- Keeps the foot of an underwater pool cleaner down: 120 to 140 g, as low as it will go.
- Datum: the ledge it rests on, and the foot's axis; "rear" is the hose side.
- Seat: a soft elastomer throat, 93 mm diameter, which should hold it without rattling. The ledge is open inside 81 mm diameter.
- A hard plate closes the throat 12.5 mm above the ledge.
- Four water ports pierce the throat from 7 mm behind the axis rearward, 0.5 to 7.5 mm up. They must stay open.
- Two keys stand on the ledge, 44 mm to either side, 4 mm high, with front faces 3.8 mm behind the axis. They must prevent fitting the wrong way round.
- A valve mouth hangs into the middle: keep clear within 35 mm radius, from 15 mm ahead of the axis rearward.
- Chlorinated water; six jolts a second. 60,000 a year.

A ring around the valve mouth is the only room there is, so it needs a dense metal that takes an odd shape. Zinc die casting gives both, and powder coating shields it from the chlorine.

The ring is 94 mm across, 0.5 mm more on the radius than its soft seat, which stretches over it and stops the rattle. It fills the 12.5 mm up to the plate.

The rear is arched 7.5 mm high, clear of the ports. That costs metal, so a 5 mm web closes the front of the ring, ending 23 mm ahead of the axis. In all it is about 19 cm³ × 6.7 = 127 g.

The arch begins 3.5 mm behind the axis, 0.3 mm ahead of the keys. Turned round, the full-depth half lands on the keys and the weight won't go home. The top edge and the front's lower edges are rounded by 0.8 mm, to spare the soft seat.

The part in build123d (millimetres):

```python
"""Foot weight. A ring with a web across its front. Its rear is arched over the pad's ports."""

import math
from build123d import *

DRAFT = 1
LUG_X = 11
LUG_W = 15
PAD_BORE_R = 40.2
PORT_Z = 12
PORT_H = 7
PLATE_Z = 24
WEIGHT_R = 47
WEIGHT_T = 5.6
WEIGHT_H = 12.5
WEIGHT_WEB_X = -23
WEIGHT_ROUND = 0.8
WEIGHT_Z = PLATE_Z - WEIGHT_H
LUG_FRONT = LUG_X - LUG_W / 2
WEIGHT_ARCH = PORT_Z + PORT_H - WEIGHT_Z


def slope(degrees):
    return math.tan(math.radians(degrees))


def outline(points, plane=Plane.XY, round_by=0):
    with BuildSketch(plane) as sketch:
        with BuildLine():
            Polyline(*points, close=True)
        make_face()
        if round_by:
            fillet(sketch.vertices(), round_by)
    return sketch.sketch


def lathe(points, origin=0):
    """A half section from (radius, station) points, for a piece whose origin lies at that station; a third number rounds that corner."""
    with BuildSketch(Plane.XZ) as section:
        add(outline([(r, z - origin) for r, z, *_ in points]))
        for r, z, radius in (point for point in points if len(point) == 3):
            fillet(section.vertices().sort_by_distance((r, z - origin, 0))[0], radius)
    return section.sketch


bore, top = WEIGHT_R - WEIGHT_T, WEIGHT_H - WEIGHT_ARCH
with BuildPart() as weight:
    revolve(lathe([(0, WEIGHT_ARCH), (bore, WEIGHT_ARCH, WEIGHT_ROUND), (bore + WEIGHT_ARCH * slope(2 * DRAFT), 0, WEIGHT_ROUND), (WEIGHT_R - WEIGHT_ARCH * slope(DRAFT), 0, WEIGHT_ROUND),
                   (WEIGHT_R, WEIGHT_ARCH), (WEIGHT_R - top * slope(DRAFT), WEIGHT_H, WEIGHT_ROUND), (0, WEIGHT_H)]), Axis.Z)
    with BuildSketch(Plane.XY.offset(WEIGHT_ARCH)) as opening:
        Circle(PAD_BORE_R)
        split(bisect_by=Plane.YZ.offset(WEIGHT_WEB_X))
        fillet(opening.vertices().group_by(Axis.X)[0], WEIGHT_T)
    extrude(amount=top, taper=-2 * DRAFT, mode=Mode.SUBTRACT)
    fillet(weight.faces().sort_by(Axis.Z)[-1].inner_wires()[0].edges(), WEIGHT_ROUND)
    with BuildSketch(Plane.XZ) as arch:
        Polygon((LUG_FRONT - WEIGHT_ARCH * slope(2 * DRAFT), 0), (2 * WEIGHT_R, 0), (2 * WEIGHT_R, WEIGHT_ARCH), (LUG_FRONT, WEIGHT_ARCH), align=None)
        fillet(arch.vertices().sort_by_distance((LUG_FRONT, WEIGHT_ARCH, 0))[0], WEIGHT_ROUND)
    extrude(amount=WEIGHT_R, both=True, mode=Mode.SUBTRACT)

result = weight.part
```
